At the rear of a small robot's deck, this part presents two round rocker switches and two fuse holders to the user, in 10 robots a year. It is held by two M3 screws that come up through the deck 33 mm to each side of the centre line, 12 mm ahead of the user's side of the panel, and the deck is 150 mm wide there. The switches snap into a 2 mm sheet with a 20 mm hole and a 2 mm key, and have 23 mm bezels; the fuse holders have M12 threads and 15 mm heads. A thumb presses a switch with up to 20 N.

The switches ask for a 2 mm sheet, and the deck asks for a foot. One strip of 5052 aluminium with a single bend gives both. Laser cutting makes the keyed holes without a special punch.

All four fittings stand in one row, 18.5 mm above the deck: switches at 22 mm and fuses at 45 mm from the centre line. This leaves about 4 mm between a bezel and a fuse head. The panel is 110 mm wide and 32 mm high, just above the bezels.

Each switch hole has a notch 2.2 mm wide for the key, so the body cannot turn. The fuse holes are 12.2 mm.

The foot is 19 mm deep and points away from the user, under the switch bodies. Nobody could hold a loose nut there, so it has two 4.2 mm holes for clinch nuts.

A 20 N push at 18.5 mm gives 370 N mm at the bend, about 5 MPa.

The model, in FreeCAD:

```python
"""Switch panel."""

import math

import FreeCAD as App
import Part
from FreeCAD import Vector

SHEET, BEND_R = 2, 2
BEND = SHEET + BEND_R
CLINCH_HOLE = 4.2  # M3 self-clinching nut
PANEL_W = 110
PANEL_H = 32
PANEL_FOOT = 19
PANEL_R = 3
PANEL_ROW = 18.5
PANEL_SCREW_X, PANEL_SCREW_Y = 33, -12
FUSES_X, MAIN_X, STOP_X = (-45, 45), -22, 22  # the motors' fuse, then the computer's
MAIN_HOLE = 20
MAIN_KEY = 2
PANEL_HOLE = 12.2
Y, Z = Vector(0, 1, 0), Vector(0, 0, 1)


def panel_section():
    """The bent sheet seen from its end: foot, bend and face."""
    def point(y, z):
        return Vector(-PANEL_W / 2, y, z)

    def bend_middle(radius):
        d = radius * math.sqrt(0.5)
        return point(-BEND + d, BEND - d)

    foot_bottom, foot_top = point(-BEND, 0), point(-BEND, SHEET)
    face_front, face_back = point(0, BEND), point(-SHEET, BEND)
    outer = Part.Arc(foot_bottom, bend_middle(BEND), face_front).toShape()
    inner = Part.Arc(face_back, bend_middle(BEND_R), foot_top).toShape()
    face = Part.makePolygon([face_front, point(0, PANEL_H), point(-SHEET, PANEL_H), face_back])
    foot = Part.makePolygon([foot_top, point(-PANEL_FOOT, SHEET), point(-PANEL_FOOT, 0), foot_bottom])
    return Part.Face(Part.Wire([outer] + face.Edges + [inner] + foot.Edges))


def keyed_hole(x):
    """A round hole with a key slot at its top, through the face."""
    r = MAIN_HOLE / 2
    half = (MAIN_KEY + 0.2) / 2
    low = PANEL_ROW + math.sqrt(r**2 - half**2)
    high = PANEL_ROW + r + 0.9
    right, left = Vector(x + half, 1, low), Vector(x - half, 1, low)
    arc = Part.Arc(right, Vector(x, 1, PANEL_ROW - r), left).toShape()
    key = Part.makePolygon([left, Vector(x - half, 1, high), Vector(x + half, 1, high), right])
    return Part.Face(Part.Wire([arc] + key.Edges)).extrude(-Y * (SHEET + 2))


panel = panel_section().extrude(Vector(PANEL_W, 0, 0))

# the outer corners of the foot and the face: the only edges as short as the sheet is thick
corners = [e for e in panel.Edges if abs(e.Length - SHEET) < 1e-6]
panel = panel.makeFillet(PANEL_R, corners)

holes = [Part.makeCylinder(PANEL_HOLE / 2, SHEET + 2, Vector(x, 1, PANEL_ROW), -Y) for x in FUSES_X]
holes += [keyed_hole(x) for x in (MAIN_X, STOP_X)]
holes += [
    Part.makeCylinder(CLINCH_HOLE / 2, SHEET + 2, Vector(s * PANEL_SCREW_X, PANEL_SCREW_Y, -1), Z)
    for s in (-1, 1)
]

result = panel.cut(holes)
Part.show(result)
```
